Behind the lower edge of a claw crane's swinging glass door there is a slot, through which someone could fish for prizes. Design the piece that shuts it and carries the door's stop. Take x from the cabinet's middle, y back from its front and z up from the deck. The shut door's inner face is at y 11 and its lower edge at z 5.5. It turns about x -334, y 8.5, in a shoe that spans x -342 to -276, reaches back to y 14 and up to z 47.5. The deck has pilot holes for 2.9 mm screws at x -220, 0 and 220, all at y 8. A rubber stop 28 wide, 12 high and 11 deep sits at x 270, z 20. Light rods leave 730 mm of width, but in front of y 9 the corner covers leave only 688, from x -344 to 344. The space is free back to y 42. Hands reach over it when toys are loaded; 200 a year.

The stop's depth settles the main face: 11 mm behind the door puts it at y 22. From there I fold a shallow channel, open to the front, from 1.5 mm DC01 steel. It is laser cut, bent and powder coated.

The upright web is 717 mm wide, within the 730 available. The foot runs forward under the door to the three screws. It starts at x -268, 8 mm clear of the pivot shoe, and ends at x 338, 6 mm clear of the corner cover. The top flange, at 55 mm, reaches forward to 2 mm behind the glass and closes the slot. It passes 6 mm above the shoe, and begins 12 mm to the side of the pivot, so that the door's short tail can swing in.

Cut edges get a 0.3 mm chamfer before coating, because hands meet them.

The part in FreeCAD (millimetres):

```python
"""Front sill. Its foot reaches forward under the glass door and its top up to it; both stop short of the pivot."""

import math
import FreeCAD as App
import Part
from FreeCAD import Vector

SHEET = 1.5
GLASS = 5
EDGE_BREAK = 0.3  # on cut edges that hands meet, where a piece is too large to tumble
CLEAR = {2: 2.4, 3: 3.4, 4: 4.5, 5: 5.5, 6: 6.6, 8: 9}  # clearance holes
HALF = 400
INSIDE = HALF - SHEET
TUBE_W = 40
SILL_H = 55
PANE_Y = 6
PIVOT_X = -334
FRONT_SILL_Y = 22
FOOT_X = (-268, 338)
FRONT_SCREWS = [(x, 8) for x in (-220, 0, 220)]
SILL_CAP_X, SILL_CAP_Y = PIVOT_X + 12, PANE_Y + GLASS + 2  # the front sill's top flange shuts the slot behind the door


def folded(x0, x1, lip_y, z, up):
    """Folded sheet from x0 to x1: a flange with its outer face at z, and a web that leaves it upward (up=1) or downward (-1). Inside radius: one thickness."""
    def point(y, height):
        return Vector(x0, y, z + up * height)

    bend_y, bend_h = back - 2 * SHEET, 2 * SHEET

    def middle(radius):
        reach = radius * math.sqrt(0.5)
        return point(bend_y + reach, bend_h - reach)

    lip_out, lip_in = point(lip_y, 0), point(lip_y, SHEET)
    flange_out, flange_in = point(bend_y, 0), point(bend_y, SHEET)
    web_out, web_in = point(back, bend_h), point(back - SHEET, bend_h)
    end_out, end_in = point(back, 2 * gap), point(back - SHEET, 2 * gap)
    section = Part.Wire([
        Part.makeLine(lip_out, flange_out),
        Part.Arc(flange_out, middle(2 * SHEET), web_out).toShape(),
        Part.makeLine(web_out, end_out),
        Part.makeLine(end_out, end_in),
        Part.makeLine(end_in, web_in),
        Part.Arc(web_in, middle(SHEET), flange_in).toShape(),
        Part.makeLine(flange_in, lip_in),
        Part.makeLine(lip_in, lip_out),
    ])
    return Part.Face(section).extrude(Vector(x1 - x0, 0, 0))


def relief(thickness):
    """How far a flange stops short of the next flange's outer face."""
    return 2 * thickness + 1


def cut_edges(part):
    """Where the sheet's two faces meet its outline. Round holes, which screws fill, are left out."""
    edges = []
    for edge in part.Edges:
        centre = edge.CenterOfMass
        across = abs(edge.Length - SHEET) < 1e-4
        bend_line = (abs(centre.y - (back - 2 * SHEET)) < 1e-4
                     or abs(centre.z - 2 * SHEET) < 1e-4
                     or abs(centre.z - (SILL_H - 2 * SHEET)) < 1e-4)
        if not (across or bend_line or edge.isClosed()):
            edges.append(edge)
    return edges


CROSS_HALF = INSIDE - TUBE_W
deburred = True

back, gap = FRONT_SILL_Y + SHEET, relief(SHEET)
foot = folded(FOOT_X[0], FOOT_X[1], SHEET, 0, 1)
cap = folded(SILL_CAP_X, FOOT_X[1], SILL_CAP_Y, SILL_H, -1)
web = Part.makeBox(2 * CROSS_HALF, SHEET, SILL_H - 2 * gap, Vector(-CROSS_HALF, FRONT_SILL_Y, gap))
sill = web.multiFuse([foot, cap]).removeSplitter()
for x, y in FRONT_SCREWS:
    sill = sill.cut(Part.makeCylinder(CLEAR[3] / 2, SHEET + 2, Vector(x, y, -1)))
if deburred:
    sill = sill.Solids[0]
    sill = sill.makeChamfer(EDGE_BREAK, cut_edges(sill))

result = sill
Part.show(result)
```
